- Closes the greased gear case of a robot's right wheel arm and steadies the outer ends of its shafts.
- Datum: motor axis and the arm's motor face; outboard positive, mm.
- Arm: joint at 8.8; 28 wide, with a round end of radius 19 about the axle. Three 2.2 screws at 25.5 along, ±16.5 across, and 8 along, 16.5 below.
- On a line falling 10° to the tail: 2 mm pins at 13.5 (tip at 14) and 27.5 (tip at 16); axle end 4 mm at 46.1 (tip at 16.1).
- Gear hubs end at 9.15, 13.75 and 13.75. The last turns with the axle and has a gate mark 4.1 from its axis.
- Outer pivot on the motor axis: an arch 7.3 wide in the wheel housing's wall, 18.1 to 19.9, closed below by a flat chassis saddle. The arm swings in it.
- Loads: 23 N at the axle end, 10 N at the outer pivot.
- Hair and dust outside. 50,000 yearly.

Acetal lets the cover be its own bearing, with no added bush. The axle end runs in a 4.2 mm bore. Its 23 N on about 4 × 1.4 mm makes 4 MPa, modest at wheel speed.

The last gear pushes against a small ring, 6.2 mm across. Round it a groove 0.6 mm deep lets the gate mark pass without scraping. A boss reaches down to 9.3 mm, just clear of the first gear's hub, and holds that gear in place. The pins' tips sit in close holes, so the gears cannot lean apart.

A 7 mm stub on the motor axis turns between the wheel housing's arch and the chassis saddle. The wider shoulder behind it stands within 0.4 mm of the housing's wall and limits the arm's outward play.

Walls are 1.6 mm, but 2.8 mm round the axle end, where they carry a lip. It dips 1 mm into the arm, which makes the way longer for hair coming in and grease going out. Inside, wall and lip open by 0.6° toward the arm, so that the mould's core draws freely. If the wall leaned as much the other way, the cavity would be 0.05 mm wider on each side at its floor than at its mouth, and would drag on the core. Low outer bosses give depth for the shaft ends only where they are needed.

The model, in build123d:

```python
"""Right arm cover."""

import functools
import math
from build123d import *

THIN = 1.8
DRAFT = 0.6
PLAY = 0.2
CLEAR = {2.2: 2.5, 2.5: 2.7, 2.6: 2.9}
PIN_D = 2
WELL_X = (84, 102.6, 120.6)
WHEEL_STAGES = [(0.5, 10, 44), (0.5, 12, 44), (0.6, 12, 50)]  # module, pinion, wheel: 67 to 1
ARM_X, ARM_SEAM, ARM_W = 102.5, 8.8, 15.5
ARM_R, ARM_END_R, ARM_WALL = 14, 19, 1.6
ARM_SLOPE = 10
ARM_STATIONS = [sum(m * (a + b) / 2 for m, a, b in WHEEL_STAGES[:k]) for k in range(4)]
ARM_SCREWS = [(25.5, 16.5), (25.5, -16.5), (8, 16.5)]  # along and across the arm
ARM_SCREW_SEAT = 13
STUB_D = 7
GEAR_LEVELS = [(2.1, 5.1), (5.7, 8.7), (9.6, 13.4)]  # the three large wheels, across the arm
AXLE_RELIEF = (10.4, 0.6)
THRUST_D = 6.2  # the ring on the cover that the axle gear bears on
GEAR_PINS, GEAR_PIN_L = (1, 3), 13  # feet and length of the cluster gears' pins
AXLE_ENDS = (-17.4, 16.1)
SEAT_D = 4


def sin(degrees):
    return math.sin(math.radians(degrees))


def cos(degrees):
    return math.cos(math.radians(degrees))


def discs(d, *centres):
    with BuildSketch() as outline:
        with Locations(*(centres or [(0, 0)])):
            Circle(d / 2)
    return outline.sketch


def link(a, b, width):
    """A bar with round ends about two points."""
    with BuildSketch() as outline:
        with Locations(((a[0] + b[0]) / 2, (a[1] + b[1]) / 2)):
            SlotCenterToCenter(math.dist(a, b), width, rotation=math.degrees(math.atan2(b[1] - a[1], b[0] - a[0])))
    return outline.sketch


def polygon(*steps):
    """A closed outline through points; a pair of points is an arc through the first to the second."""
    here, edges = steps[0], []
    for step in (*steps[1:], steps[0]):
        if isinstance(step[0], tuple):
            edges.append(Edge.make_three_point_arc(here, *step))
            here = step[1]
        elif math.dist(here, step) > 1e-6:
            edges.append(Edge.make_line(here, step))
            here = step
    face = Face(Wire(edges))
    return Sketch([face if face.normal_at().Z > 0 else -face])


def polar(r, angle):
    return r * cos(angle), r * sin(angle)


def sector(r0, r1, a0, a1):
    mid = (a0 + a1) / 2
    return polygon(polar(r0, a0), polar(r1, a0), (polar(r1, mid), polar(r1, a1)), polar(r0, a1), (polar(r0, mid), polar(r0, a0)))


def drafted(sketch, z0, z1, draft=DRAFT):
    """Solids that rise or sink from the sketch at z0 to z1, and narrow by the draft."""
    solids = [Solid.extrude(Pos(0, 0, z0) * face, (0, 0, z1 - z0)) for face in sketch.faces()]
    neutral = Plane((0, 0, z0), z_dir=(0, 0, z1 - z0))
    return [s.draft([f for f in s.faces() if abs(f.normal_at().Z) < 0.5], neutral, draft) if draft else s for s in solids]


def pad(sketch, z0, z1, draft=DRAFT):
    add(drafted(sketch, z0, z1, draft))


def pocket(sketch, z0, z1, draft=DRAFT):
    add(drafted(sketch, z0, z1, draft), mode=Mode.SUBTRACT)


def hollow(sketch, z0, z1, r, draft=DRAFT):
    """A pocket whose floor at z1 blends into its walls."""
    rooms = drafted(sketch, z0, z1, draft)
    add([room.fillet(r, room.edges().group_by(Axis.Z)[-1 if z1 > z0 else 0]) for room in rooms], mode=Mode.SUBTRACT)


def bore(d, z0, z1, *centres):
    pocket(discs(d, *centres), z0, z1, 0)


def lead_in(d, z, way, *centres, size=0.3):
    """Chamfers the mouth of holes that run from z along way."""
    pocket(discs(d + 2 * size, *centres), z, z + way * (size + 0.1), 45)


def on_arm(along, across=0):
    """A point of the gear arm, whose x points to the tail and whose y points down."""
    return along * cos(ARM_SLOPE) - across * sin(ARM_SLOPE), along * sin(ARM_SLOPE) + across * cos(ARM_SLOPE)


def arm_outline(less=0):
    return link((0, 0), on_arm(ARM_STATIONS[3]), 2 * (ARM_R - less)) + discs(2 * (ARM_END_R - less), on_arm(ARM_STATIONS[3]))


def arm_ears():
    ears = [link(on_arm(a, b), on_arm(a, b * 0.8), 5.4) for a, b in ARM_SCREWS]
    return ears[0] + ears[1:]


@functools.cache
def make_right_arm_cover():
    first, second, axle = (on_arm(a) for a in ARM_STATIONS[1:])
    inside = ARM_W - ARM_WALL
    with BuildPart() as cover:
        pad(arm_outline(), ARM_SEAM, ARM_W)
        chamfer(cover.edges().group_by(Axis.Z)[-1], 0.8)
        pad(arm_ears(), ARM_SEAM, ARM_SCREW_SEAT)
        hollow(arm_outline(ARM_WALL), ARM_SEAM, inside, 0.5)
        pad(Pos(*axle) * sector(ARM_END_R - ARM_WALL - 1.2, ARM_END_R - ARM_WALL + 0.1, -100, 120), ARM_SEAM, inside, -DRAFT)  # thickens toward the floor, to free the mould's core
        pad(Pos(*axle) * sector(ARM_END_R - ARM_WALL - 1.2, ARM_END_R - ARM_WALL - 0.15, -100, 120), ARM_SEAM, ARM_SEAM - 1)  # dust lip
        pad(discs(5, first), inside, GEAR_LEVELS[1][1] + 0.6)
        pad(discs(5.5, first), ARM_W, ARM_W + 0.8, 20)
        pad(discs(6, second), ARM_W, ARM_W + 1.8, 20)
        pad(discs(8, axle), ARM_W, ARM_W + 2, 10)
        pad(discs(STUB_D + 3.4), ARM_W, WELL_X[2] - 0.4 - ARM_X, 2)
        pad(discs(STUB_D), WELL_X[2] - 0.4 - ARM_X, WELL_X[2] + THIN - ARM_X)  # outer pivot
        pocket(discs(STUB_D - 3), inside, ARM_W + 3)
        for at, foot in zip((first, second), GEAR_PINS):
            pocket(discs(PIN_D + 0.03, at), foot + GEAR_PIN_L + PLAY, ARM_SEAM, -DRAFT)
        lead_in(PIN_D + 0.15, GEAR_LEVELS[1][1] + 0.6, 1, first)
        lead_in(PIN_D + 0.05, inside, 1, second)
        bore(SEAT_D + PLAY, inside, AXLE_ENDS[1] + 0.4, axle)
        lead_in(SEAT_D + PLAY, inside, 1, axle)
        pocket(discs(AXLE_RELIEF[0], axle) - discs(THRUST_D, axle), inside, inside + AXLE_RELIEF[1], 0)
        pocket(discs(CLEAR[2.2], *[on_arm(*at) for at in ARM_SCREWS]), ARM_SEAM, ARM_W, -DRAFT)
    return cover.part


result = make_right_arm_cover()
```
